Design the insulating rotor that swings one pole's moving contacts through 36 degrees. Heights are from the back of the base. It turns in a blind hole of 10.2 mm diameter from 2.5 to 6.5, and in a 21.2 mm hole through a wall from 54 to 57.5 that is fitted over it; the chamber between is about 29 mm wide. It must float 0.5 mm each way along its axis. It carries two copper bars, 12 wide, 4 thick and 65 long, with back faces at 13 and 20.6, on a 4 mm pin that reaches back to 10. A spring, 7.5 mm outside and 5.5 inside, presses on the front bar with 41 N when 21.4 mm long. A metal ring 5 mm thick, at 59.8, drives the rotor with up to 3.6 N m; a steel flange lies at 65. The bars run hot and arcs burn nearby. 60,000 a year.

Heat, arcs and a constant spring load rule out a thermoplastic that creeps, so the rotor is pressed in glass-filled polyester (BMC).

The body is 25 mm in diameter and runs from 7 to 53.5, which leaves the 0.5 mm float at both ends. A window 12.2 mm wide goes right through it. Its height, 13 to 46, is the sum of the bars' places and the spring's 21.4 mm. Two slides meet in the middle to form it, so it widens slightly outward. The sides left standing are about 6 mm thick.

A 5 mm peg in the window's roof centres the spring, and a 4.2 mm hole in its floor takes the pin. A 10 mm foot and a 21 mm journal are the bearings.

In front, a key of 13 x 20.6 mm with 2 degrees of draft takes the ring. It is smaller than the journal, so the wall passes over it. The cored hole in the key stops 4 mm short of the window, to keep the insulation whole.

The model, in CadQuery:

```python
"""Rotor. It floats along its axis both ways, so that the two bars press alike."""

import math
import cadquery as cq

DRAFT, CAST_DRAFT = 0.5, 2
PLAY = 0.2
SEAM = 54
FLOOR, PLATFORM, DECK = 2.5, 6.5, 57.5
PAD_Z = 17
ROTOR_D = 25
FOOT_D = 10
JOURNAL_D = 21
KEY_W = 13
KEY_D = 20.6
FLOAT = 0.5
BAR_W = 12
BAR_T = 4
BAR_PIN_D = 4
ROTOR_Z = PLATFORM + FLOAT
BAR_Z = PAD_Z - BAR_T
WINDOW_TOP = 46
SHEET = 2
ROD_Z = DECK + 0.1
RING_T = 5
RING_Z = ROD_Z + SHEET + PLAY
FLANGE_Z = RING_Z + RING_T + PLAY


def spread(length, draft=DRAFT):
    """What a drafted wall moves sideways over a length."""
    return length * math.tan(math.radians(draft))


def drafted_round(d, z0, z1, draft=DRAFT, true_at=None):
    """A round from z0 to z1, narrowing by the draft; it has its diameter at z0, or at true_at."""
    way = 1 if z1 > z0 else -1
    true_z = z0 if true_at is None else true_at
    r0, r1 = (d / 2 - spread(way * (z - true_z), draft) for z in (z0, z1))
    return cq.Workplane(
        obj=cq.Solid.makeCone(r0, r1, abs(z1 - z0), cq.Vector(0, 0, z0), cq.Vector(0, 0, way))
    )


def rotor_window():
    """The half of the rotor's window that one slide forms, along -y from the rotor's axis."""
    length = ROTOR_D + 10
    wider = 2 * spread(length)
    return (
        cq.Workplane("ZX", origin=(0, -length, (BAR_Z + WINDOW_TOP) / 2))
        .rect(WINDOW_TOP - BAR_Z + wider, BAR_W + 0.2 + wider)
        .extrude(length, taper=DRAFT)
    )


def rotor_key(z0, z1):
    wider = 2 * spread(RING_Z - z0, CAST_DRAFT)
    flats = (
        cq.Workplane("XY", origin=(0, 0, z0))
        .rect(KEY_W + wider, JOURNAL_D + wider)
        .extrude(z1 - z0, taper=CAST_DRAFT)
    )
    return drafted_round(KEY_D, z0, z1, CAST_DRAFT, true_at=RING_Z).intersect(flats)


shoulder, key_z = SEAM - FLOAT, RING_Z - FLOAT
window = rotor_window()
# peg for the spring
peg = cq.Workplane("XY", origin=(0, 0, WINDOW_TOP - 2)).circle(2.5).extrude(3)

result = (
    drafted_round(ROTOR_D, ROTOR_Z, shoulder, draft=0.6)
    .union(drafted_round(FOOT_D, ROTOR_Z, FLOOR + FLOAT + PLAY))
    .union(drafted_round(JOURNAL_D, shoulder, key_z, draft=1))
    .union(rotor_key(key_z, FLANGE_Z - FLOAT))
    .cut(window)
    .cut(window.rotate((0, 0, 0), (0, 0, 1), 180))
    .union(peg)
    .cut(drafted_round(BAR_PIN_D + PLAY, FLOOR, BAR_Z, true_at=BAR_Z))
    .cut(drafted_round(5, RING_Z + RING_T, WINDOW_TOP + 4))
)
```
